A robot's forearm is a 70 mm tube, and this piece joins each of its ends to the round collar of the next link, with up to 157 N m of bending across the joint. Measured from the collar's end face, the collar is 73 mm across outside for 12 mm, under a silicone band of 77 mm, and 76 mm behind that, with a bore of 64 mm that is 10.5 mm deep; 6.2 mm inside it has a keyway for a 3 mm pin at 0° and six radial holes for M4 countersunk screws, the first at 30°. The tube starts 14 mm outside that face, is bored to 64.5 mm for 21 mm and has two opposite 4 mm holes, at 0° and 180°, 10 mm from its end; wires with their plugs need a 40 mm passage, and 160 pieces are needed a year.

Everything here is round, so I turn it from hollow 6061 bar and drill the radial holes in one jig.

A 63.96 mm pilot, 10 mm long, enters the collar, and a 76 mm shoulder stops on its face. The bore there is 48 mm, which leaves 8 mm of wall for the six M4 threads. If the screws alone took 157 N m, the worst one would carry 157 / (3 x 0.032) = 1.6 kN in shear. A 3 mm pin hole, 4.5 mm deep, sets the angle.

From the shoulder a cone runs down to the tube's 70 mm. The lap inside the tube is 64.4 mm across and 20 mm long, which leaves 0.1 mm on the diameter for glue. Bending shears that glue by 157,000 / (π x 32.2² x 20) = 2.4 MPa. Two 4 mm cross pins back it up. The lap's wall is 3.5 mm, and the bore tapers between its two diameters.

The part in build123d (millimetres):

```python
"""Forearm end."""

from dataclasses import dataclass
from math import hypot, radians, tan
from types import SimpleNamespace as Sizes
from build123d import *

PITCH = {2.5: 0.45, 3: 0.5, 4: 0.7, 5: 0.8, 6: 1, 8: 1.25, 12: 1.75}  # ISO coarse threads
SLIP, BOND = 0.04, 0.1  # on the diameter: a pilot's play, a glue line
LEAD = 0.5  # lead-in chamfer
LARGE = Sizes(
    name="Large", d=116, wall=4, axis=64, reach=76, top=153, blend=4,  # barrel; place and length of the branch
    seam=114, slant=14, taper=1.5, corner=13, crown=3, cap_m=3, lug_r=52,  # cap on its slanted seam
    hub_d=100, hub_t=13, band=14, band_d=118, band_bore=110.5, radial_m=5, radial_l=16, radial_z=7.2, screws=8,  # output hub in the next link's collar
    key=(4, 8), key_out=2.5,  # the pin that clocks a hub in its collar, and the rotor shaft on the reducer
    gear_d=110, gear_t=9, seat=14, gear_pcd=102, gear_m=4, gear_l=20, body_d=90, body_end=36,  # strain wave unit 25
    out_d=76, out_pcd=57, out_m=5, out_l=16, out_sunk=5.2, recess_d=40, dowel=4, spline_d=64, input_d=42, input_bore=29, input_end=46, grub=(4, 6),
    flange_t=4, pilot_d=95, ledge=10, case_d=92, rear=68, rear_t=11,  # motor case
    stator_d=85, stack_z=47, stack=13, coil=5.5, rim=2.2, gap_d=63, rotor_bore=51,  # frameless motor 85 x 13
    bearing=(25, 37, 7), bearing_name="6805", wave=(31, 36.6, 0.4), tail_d=23, shaft_bore=20,
    tube_d=18, tube_bore=14, tube_bearing=(17, 26, 5),
    brake_d=88, brake_t=18, brake_pcd=74, brake_m=4, brake_l=20, ring_d=40,
    board_d=90, post_r=39, plug_r=36, lead_slot=6, plug_way=(25, 30, 4.5),  # from the axis, width and corner; the motor's plug is 25 x 11
)
SMALL = Sizes(
    name="Small", d=76, wall=3.5, axis=48, reach=58, top=114, blend=4,
    seam=79, slant=22, taper=1.3, corner=9, crown=2, cap_m=2.5, lug_r=32.8,
    hub_d=64, hub_t=10, band=12, band_d=77, band_bore=71.5, radial_m=4, radial_l=10, radial_z=6.2, screws=6,
    key=(3, 6), key_out=1.5,
    gear_d=70, gear_t=7, seat=11, gear_pcd=64, gear_m=3, gear_l=16, body_d=54, body_end=27,  # strain wave unit 14
    out_d=45, out_pcd=34, out_m=3, out_l=10, out_sunk=4.6, recess_d=23, dowel=3, spline_d=36, input_d=20, input_bore=14, input_end=35, grub=(3, 5),
    flange_t=3, pilot_d=58, ledge=8, case_d=56, rear=55.5, rear_t=7.5,
    stator_d=50, stack_z=36, stack=14, coil=4, rim=1.6, gap_d=35, rotor_bore=26,  # frameless motor 50 x 14
    bearing=(17, 26, 5), bearing_name="6803", wave=(21.4, 25.6, 0.3), tail_d=16, shaft_bore=13.2,
    tube_d=12.5, tube_bore=9, tube_bearing=(12, 18, 4),
    brake_d=56, brake_t=13, brake_pcd=44, brake_m=3, brake_l=16, ring_d=26,
    board_d=56, post_r=23.5, plug_r=23, lead_slot=4, plug_way=(17.5, 14, 2.5),  # its plug is 12 x 2
)
JOINT_GAP = 0.5  # between a housing and the link that it turns
OUTPUT_FACE = -1  # the reducer's output stands this far out of the housing
WAVE_HIGH = 1.4  # working height of the wave washer behind the rotor's bearing
BOARD_T = 1.6
PLATE_LIP = 1
POST_L = 10
READER = (6, 7, 3)
RING_T = 4.5
TAIL_FLAT = 0.5
FLAT_PLAY = 0.2  # across the flats, in the brake's hub
RELEASE_BUTTON = (13, 1.2)
for j in (LARGE, SMALL):  # heights that follow from the stack
    j.r = j.d / 2
    j.ledge_z = j.seat + j.flange_t
    j.brake_z = j.rear + j.rear_t
    j.spigot_z = j.rear + j.bearing[2] + WAVE_HIGH  # end of the brake's pilot
    j.board_z = j.brake_z + j.brake_t + POST_L
    j.plate_z = j.board_z + BOARD_T + POST_L
    j.plate_t = j.tube_bearing[2] + PLATE_LIP
    j.tube_end = j.plate_z + j.tube_bearing[2] + 0.5
    j.absolute_z = j.board_z + BOARD_T + READER[2] + 0.5
    j.commutation_z = j.board_z - READER[2] - 0.5 - RING_T
    j.hub_back = OUTPUT_FACE - j.hub_t
    j.socket = j.hub_t - OUTPUT_FACE - JOINT_GAP  # depth of a collar's bore
    j.dowel_seat = 2 * j.dowel
    j.flats = j.tail_d - 2 * TAIL_FLAT - FLAT_PLAY
    j.lead_r = (j.stator_d + j.gap_d) / 4
    j.button_z = j.top - j.crown / 2 - RELEASE_BUTTON[1]  # seat of the release button
FORE_TUBE_D = 70
TUBE_WALL = 3
LAP_SKIM = 0.5
LAP_PIN = 4
FORE_CONE, FORE_LAP, FORE_BORE = 14, 20, 48
LARGE.rating, SMALL.rating = {"rated": 98, "peak": 157, "speed": 144}, {"rated": 14, "peak": 28, "speed": 180}


def spin(angle):
    return Rot(0, 0, angle)


def radial(count, radius, z, start=0):
    return [spin(start + 360 * k / count) * Pos(radius, 0, z) * Rot(0, 90, 0) for k in range(count)]


def chamfered(points):
    """The corners of an outline; a third number breaks that corner by so much."""
    out = []
    for before, (x, y, *size), after in zip(points[-1:] + points[:-1], points, points[1:] + points[:1]):
        for other in (before, after) if size else ():
            run = hypot(other[0] - x, other[1] - y)
            out.append((x + (other[0] - x) * size[0] / run, y + (other[1] - y) * size[0] / run))
        if not size:
            out.append((x, y))
    return out


def section(points, plane=Plane.XZ):
    with BuildSketch(plane) as sketch:
        Polygon(*chamfered(points), align=None)
    return sketch.sketch


@dataclass
class Holes:
    """Equal holes; each place lies on the face, with z pointing out of it."""
    places: list
    d: float
    depth: float
    kind: str = "drill"  # drill, tap or ream
    blind: bool = False
    bore: tuple = ()  # counterbore: diameter and depth
    sink: float = 0  # countersink: diameter at the face
    low: float = 0  # how far under the face the screw bears
    above: float = 0  # metal that stands over the face
    pitch: float = 0
    point: float = 140  # angle of the drill

    @property
    def pilot(self):
        return {"drill": self.d, "tap": round(round((self.d - self.pitch) * 20) / 20, 2), "ream": round(self.d - 0.2, 2)}[self.kind]

    @property
    def pilot_depth(self):
        return self.depth + self.blind * {"drill": 0, "tap": 2 * self.pitch, "ream": 0.5}[self.kind]

    def seats(self):
        return [at * Pos(0, 0, -self.low) for at in self.places]

    def threads(self):
        return [{"male": False, "d": self.d, "pitch": self.pitch, "from": list(at.position), "to": list((at * Pos(0, 0, -self.depth)).position)}
                for at in self.places]


def tapped(m, depth, places, blind=True, pitch=0, **more):
    return Holes(places, m, depth, "tap", blind, pitch=pitch or PITCH[m], **more)


def reamed(d, depth, places, blind=True):
    return Holes(places, d, depth, "ream", blind)


def drill(*sets):
    """Cuts the holes in the part that is being built."""
    for holes in sets:
        r, pilot, start = holes.d / 2, holes.pilot / 2, holes.above + 0.3
        if holes.bore:
            mouth = [(holes.bore[0] / 2, start), (holes.bore[0] / 2, -holes.bore[1]), (r, -holes.bore[1])]
        else:
            mouth = [(holes.sink / 2 + start, start), (r, r - holes.sink / 2)] if holes.sink else [(r, start)]
        if holes.blind:
            end = [(r, -holes.depth), *([(pilot, -holes.depth), (pilot, -holes.pilot_depth)] if holes.kind != "drill" else []),
                   (0, -holes.pilot_depth - pilot / tan(radians(holes.point / 2)))]
        else:
            end = [(r, -holes.depth - 0.3), (0, -holes.depth - 0.3)]
        cutter = Solid.revolve(Face(Wire.make_polygon([(x, 0, z) for x, z in [(0, start), *mouth, *end]])), 360, Axis.Z)
        add([at * cutter for at in holes.places], mode=Mode.SUBTRACT)


def turned(profile, *holes):
    with BuildPart() as piece:
        revolve(section(profile), Axis.Z)
        drill(*holes)
    return piece.part


def key_hole(j, z):
    """In the rim of a hub, for the pin that enters the collar's keyway."""
    return reamed(j.key[0], j.key[1] - j.key_out, radial(1, j.hub_d / 2, z))


def lap_pins(r, depth, *heights):
    """Two opposite holes through each glued lap."""
    return reamed(LAP_PIN, depth, [at for z in heights for at in radial(2, r, z)], blind=False)


FORE_SEAT = FORE_TUBE_D - 2 * TUBE_WALL + LAP_SKIM


def forearm_end_profile():
    pilot, lap, end = (SMALL.hub_d - SLIP) / 2, (FORE_SEAT - BOND) / 2, FORE_CONE + FORE_LAP
    return [(FORE_BORE / 2, -SMALL.hub_t, LEAD), (pilot, -SMALL.hub_t, LEAD), (pilot, 0), (SMALL.r, 0), (SMALL.r, 2), (FORE_TUBE_D / 2, FORE_CONE),
            (lap, FORE_CONE), (lap, end, LEAD), (lap - 3.5, end, LEAD), (lap - 3.5, 6), (FORE_BORE / 2, 1)]


def forearm_end_holes():
    j = SMALL
    return (tapped(j.radial_m, (j.hub_d - FORE_BORE) / 2, radial(j.screws, j.hub_d / 2, -j.radial_z, 180 / j.screws), blind=False), key_hole(j, -j.radial_z),
            lap_pins(FORE_SEAT / 2, 4, FORE_CONE + FORE_LAP / 2))


result = turned(forearm_end_profile(), *forearm_end_holes())
```
